Scale and old water have to be drained from an autoclave's steam generator by hand. The drain pipe ends at the cabinet's rear panel, where this part gives it a capped outlet.
- 300 needed a year.
- The panel is 1.2 mm sheet with a 16.5 mm hole. Both sides can be reached. Distances run from its outer face.
- Inside, a 316L pipe, 10 mm outside and 7 mm inside, ends 24 mm behind that face, square to it. The joint is permanent.
- Outside, a screw cap or a drain hose goes on a G3/8 male thread. The cap carries a flat rubber disc, 15 mm across, that seals on the outlet's end. The cap needs 9 mm of thread and must not touch anything else before it seals.
- The cap is turned by hand with 0.5 N m, often.
- In use the outlet holds water at up to 2.7 bar and 141 °C.

The outlet is turned in 316L, which welds to the pipe and stands the generator's hot water as long as that is low in chloride. Above about 60 °C, salty water can pit and crack it, so the feed water may hold at most 2 mg/l of chloride. The pipe's end sits in a socket 10 mm deep. The socket is bored to 10.2 mm, because a 10.0 mm bore would leave the 10 mm pipe no clearance to slide in. The passage beyond is 8 mm, wider than the pipe's 7 mm, so scale meets no narrowing.

An M16 x 1.5 shank goes through the panel and takes a nut behind. The 22 mm hexagon outside seats on the sheet and lets a spanner hold the part while the nut is tightened.

The G3/8 thread runs from 9 to 19 mm out. A 14 mm neck before it lets the threading tool run out. The cap's skirt stops about 10 mm out, which leaves 4 mm to the hexagon, so it presses on its seal and nothing else.

The end is flat, with a 1 mm chamfer outside to start the cap. That leaves a sealing ring from 8 to 14.7 mm across, 3.3 mm wide, with no sharp thread edge to cut the rubber.

Nothing in the outlet itself stops the cap from being unscrewed while the generator is hot, and water at 2.7 bar and 141 °C would then burst into steam over the user's hand. So the drain pipe's designer is asked for a ball valve in the last straight run ahead of the outlet, opened only with a key, at most 70 mm long, with a bore of at least 7 mm and rated for that pressure and heat. The outlet must not be made until the drain pipe has this valve. The panel's designer is asked for a hole in the cabinet's side that lets the key reach the valve, and for a warning beside the cap to drain only when the generator is cold and without pressure, and to shut the valve afterwards. If the valve is opened hot or left open, unscrewing the cap can still scald.

CAD program (build123d, mm):

```python
"""Drain nipple."""

from math import radians, sin, tan
from build123d import *

SHANK = 34
G38 = (16.66, 1.337)
PIPE_D = 10
SOCKET_D = PIPE_D + 0.2  # lets the pipe slide in
SOCKET_DEPTH = 10
PORT_Y = SHANK - SOCKET_DEPTH


def rounded(points, closed=False):
    """A wire through (corner, radius) pairs."""
    runs = []
    for k, (b, r) in enumerate(points):
        if not r:
            runs.append([b])
            continue
        u, v = (points[k - 1][0] - b).normalized(), (points[(k + 1) % len(points)][0] - b).normalized()
        half = radians(u.get_angle(v)) / 2
        runs.append([b + u * r / tan(half), b + (u + v).normalized() * r * (1 / sin(half) - 1), b + v * r / tan(half)])
    edges = []
    for run, after in zip(runs, runs[1:] + runs[:closed]):
        edges += [Edge.make_three_point_arc(*run)] if len(run) > 1 else []
        edges.append(Edge.make_line(run[-1], after[0]))
    return Wire(edges)


def outline(points):
    """A face inside corners (x, y) or (x, y, radius)."""
    face = Face(rounded([(Vector(p[:2]), sum(p[2:])) for p in points], True))
    return face if face.normal_at().Z > 0 else outline(points[::-1])


def turned(points):
    with BuildPart() as p:
        with BuildSketch(Plane.XZ):
            add(outline(points))
        revolve()
    return p.part


NIPPLE_NOSE = [(7, 6), (7, 9), (G38[0] / 2, 9), (G38[0] / 2, 18), (G38[0] / 2 - 1, 19)]
thread = 16
flats = 22
nose = NIPPLE_NOSE
inside = [(4, NIPPLE_NOSE[-1][1])]

r, passage = thread / 2, inside[-1][0]
shank = [(passage, -PORT_Y), (SOCKET_D / 2, -PORT_Y), (SOCKET_D / 2, -SHANK), (r - 1, -SHANK), (r, 1 - SHANK), (r, -3), (r - 1.1, -3), (r - 1.1, 0)]
with BuildPart() as p:
    add(turned(shank + [(flats, 0), (flats, nose[0][1])] + nose + inside))
    with BuildSketch():
        RegularPolygon(flats / 2, 6, major_radius=False)
    extrude(amount=SHANK, both=True, mode=Mode.INTERSECT)

result = p.part
```
